At the bottom of its stroke, a robot's 25 mm tool shaft must be caught: a collar on it comes down with up to 520 N and should land on a 6 mm rubber ring, 40 mm across, whose top is 73.5 mm above the fixed ring of the ball screw nut. That fixed ring is 66 mm across and stands 23 mm above its own flange, which is 86 mm across with six holes for M5 on a 75 mm circle; inside it, a turning part of 44 mm rises 17.5 mm above the ring. A plastic cover, 60 mm wide inside near the top, surrounds all this and may take no load. 1,000 are needed a year.

The force should go into the nut's flange, where six screws already sit, and not into the bearing's ring or the cover. So a skirt, 86 mm outside and 66 mm inside, stands on the flange and is held by those M5 screws. Inside it, the sleeve stays 0.5 mm clear of the ring's top.

From there a cone rises to 67.5 mm, which with the rubber makes 73.5. It narrows from 58 to 48 mm to fit the cover, and its wall is about 3 mm. Round the turning part it leaves 3 mm. The end is 5 mm thick, with a 28 mm hole for the shaft, and carries the rubber ring.

On some 480 mm² of wall, 520 N gives about 1.1 MPa, so aluminium is ample and keeps the arm's end light. Every surface but the screw holes is round: turned from bar, then drilled in a jig.

The part in FreeCAD (millimetres):

```python
"""Stop sleeve. Stands on the screw nut's flange, round its outer ring, and reaches up into the cover's turret."""

import math
import FreeCAD as App
import Part
from FreeCAD import Vector

STROKE = 200
OVERRUN = 10  # from each end of the stroke to where a collar meets its buffer
CLEAR = {2.5: 2.9, 3: 3.4, 4: 4.5, 5: 5.5, 6: 6.6, 8: 9}
LEAD_IN = 0.5
ARM_Z = 208
ARM_H = 68
POST_Z = 76
SUPPORT_T = 8
SUPPORT_SUNK = 1.5
QUILL_L = 504
TIP_Z = 186
COLLAR_H = 14
NUT_BODY = 66
NUT_FLANGE = 86
NUT_CIRCLE = 75
SCREW_NUT_FLANGE_T, SCREW_NUT_BODY_L = 8, 31
COLLAR_BUFFER = 46, 3  # diameter, thickness
NUT_BUFFER = (40, 6)
SLEEVE_FLANGE_T, SLEEVE_GAP, SLEEVE_D, SLEEVE_WALL, SLEEVE_END, SLEEVE_HOLE = 6, 0.5, (58, 48), 3, 5, 28


def around(circle, count, start=0):
    """Evenly spaced places on a circle."""
    return [polar(circle / 2, start + k * 360 / count) for k in range(count)]


def polar(radius, angle):
    return radius * math.cos(math.radians(angle)), radius * math.sin(math.radians(angle))


NUT_SCREWS = around(NUT_CIRCLE, 6, 30)
SCREW_NUT_Z = POST_Z + SUPPORT_T - SUPPORT_SUNK
SLEEVE_Z = SCREW_NUT_Z + SCREW_NUT_BODY_L
SLEEVE_H = TIP_Z + QUILL_L - COLLAR_H - COLLAR_BUFFER[1] - STROKE - OVERRUN - NUT_BUFFER[1] - (ARM_Z + ARM_H + SLEEVE_Z)
SLEEVE_PILOT = SCREW_NUT_BODY_L - SCREW_NUT_FLANGE_T
CENTRE = [(0, 0)]


def turned(profile):
    """A profile of (diameter, z), revolved about the Z axis."""
    points = [Vector(d / 2, 0, z) for d, z in profile]
    face = Part.Face(Part.makePolygon(points + points[:1]))
    return face.revolve(Vector(0, 0, 0), Vector(0, 0, 1), 360)


def holes(d, z0, z1, places=CENTRE):
    return [Part.makeCylinder(d / 2, z1 - z0, Vector(x, y, z0)) for x, y in places]


def seat(d, mouth, floor):
    """A bore with a lead-in at its mouth."""
    lead = math.copysign(LEAD_IN, floor - mouth)
    return turned([(0, mouth), (d + 2 * LEAD_IN, mouth), (d, mouth + lead), (d, floor), (0, floor)])


def sleeve(bore, d, z0, z1, edge=LEAD_IN):
    """A ring with chamfered outer edges."""
    return turned([(bore, z0), (d - 2 * edge, z0), (d, z0 + edge), (d, z1 - edge), (d - 2 * edge, z1), (bore, z1)])


(foot, top), wall, end = SLEEVE_D, 2 * SLEEVE_WALL, SLEEVE_H - SLEEVE_END
stop = sleeve(0, NUT_FLANGE, -SLEEVE_PILOT, SLEEVE_FLANGE_T)
stop = stop.fuse(turned([(0, SLEEVE_FLANGE_T), (foot, SLEEVE_FLANGE_T), (top, SLEEVE_H), (0, SLEEVE_H)]))
stop = stop.removeSplitter()
stop = stop.cut(seat(NUT_BODY, -SLEEVE_PILOT, SLEEVE_GAP))
stop = stop.cut(turned([(0, 0), (foot - wall, 0), (foot - wall, SLEEVE_FLANGE_T), (top - wall, end), (0, end)]))
stop = stop.cut(holes(SLEEVE_HOLE, end, SLEEVE_H))
stop = stop.cut(holes(CLEAR[5], -SLEEVE_PILOT, SLEEVE_FLANGE_T, NUT_SCREWS))

result = stop.removeSplitter()
Part.show(result)
```
